A magnetometer boom is built of three telescoped tubes; this is the second. Datum: its inner end, with distances running outward.

- The first 160 mm sit in a sleeve of 63.8 mm bore. Two M8 bolts cross it level, at 25 and 135 mm.
- The outer end, at 2,660 mm, takes a sleeve 56.8 mm across and 140 mm deep. Two M6 screws cross it upright, at 2,545 and 2,635 mm, and also hold a preamplifier box, 150 mm long, below.
- A 6 mm cable runs inside and must come out underneath, inboard of that box, through a 12 mm grommet.

The parts further out bring 200 N m at the first sleeve's mouth; own weight is extra, and jolts triple both. Nothing magnetic, please. Outdoors, one a year.

Both sleeves point to a tube of 63.5 mm outside and 57.1 mm bore, so the wall is 3.2 mm. Drawn 6061-T6 is non-magnetic, strong and needs no welding here. It is sawn to 2,660 mm and cross-drilled.

The worst place is the mouth of the first sleeve, with 2.5 m of tube beyond it. The tube weighs 1.64 kg/m and adds 50 N m, so 250 N m in all. With a section modulus of 8,700 mm³ that is 29 MPa, and 86 MPa in a jolt, about a third of yield.

The two 9 mm bolt holes near that place go through level, at the neutral axis, where bending hardly strains the wall. The 7 mm holes at the outer end can go upright, since little moment is left there.

The cable's 12 mm hole is underneath at 2,420 mm. That is 95 mm short of the box, enough for a drip loop.

The part in OpenSCAD (millimetres):

```openscad
// Middle tube.

$fn = 96;

CLEAR_6 = 7;
CLEAR_8 = 9;
MIDDLE_TUBE_D = 63.5;
MIDDLE_TUBE_WALL = 3.2;
// Turns about x that point a hole's mouth at a face
UP = 0;
DOWN = 180;
RIGHT = -90;
ROOT_END = 2400;
MIDDLE_END = 4900;
ROOT_SLEEVE_L = 160;
TIP_SLEEVE_L = 140;
SLEEVE_EDGE = 25;
CABLE_HOLE = 12;
BOOM_CABLE_X = MIDDLE_END - 240;

ROOT_BOLTS = [ROOT_END - ROOT_SLEEVE_L + SLEEVE_EDGE, ROOT_END - SLEEVE_EDGE];
TIP_BOLTS = [MIDDLE_END - TIP_SLEEVE_L + SLEEVE_EDGE, MIDDLE_END - SLEEVE_EDGE];
MIDDLE_START = ROOT_END - ROOT_SLEEVE_L;
MIDDLE_LENGTH = MIDDLE_END - MIDDLE_START;
eps = 1;

module section_of() {
    difference() {
        circle(d = MIDDLE_TUBE_D);
        circle(d = MIDDLE_TUBE_D - 2 * MIDDLE_TUBE_WALL);
    }
}

// A hole at x in the wall of a tube that looks toward face.
module in_wall(d, x, face) {
    depth = MIDDLE_TUBE_WALL + 4;
    translate([x, 0, 0])
        rotate([face, 0, 0])
            translate([0, 0, MIDDLE_TUBE_D / 2 - depth])
                cylinder(d = d, h = depth + eps);
}

module cross_hole(d, x, face = UP) {
    translate([x, 0, 0])
        rotate([face, 0, 0])
            cylinder(d = d, h = MIDDLE_TUBE_D + 2 * eps, center = true);
}

difference() {
    rotate([90, 0, 90])
        linear_extrude(MIDDLE_LENGTH)
            section_of();

    for (x = ROOT_BOLTS)
        cross_hole(CLEAR_8, x - MIDDLE_START, RIGHT);
    for (x = TIP_BOLTS)
        cross_hole(CLEAR_6, x - MIDDLE_START);
    in_wall(CABLE_HOLE, BOOM_CABLE_X - MIDDLE_START, DOWN);
}
```
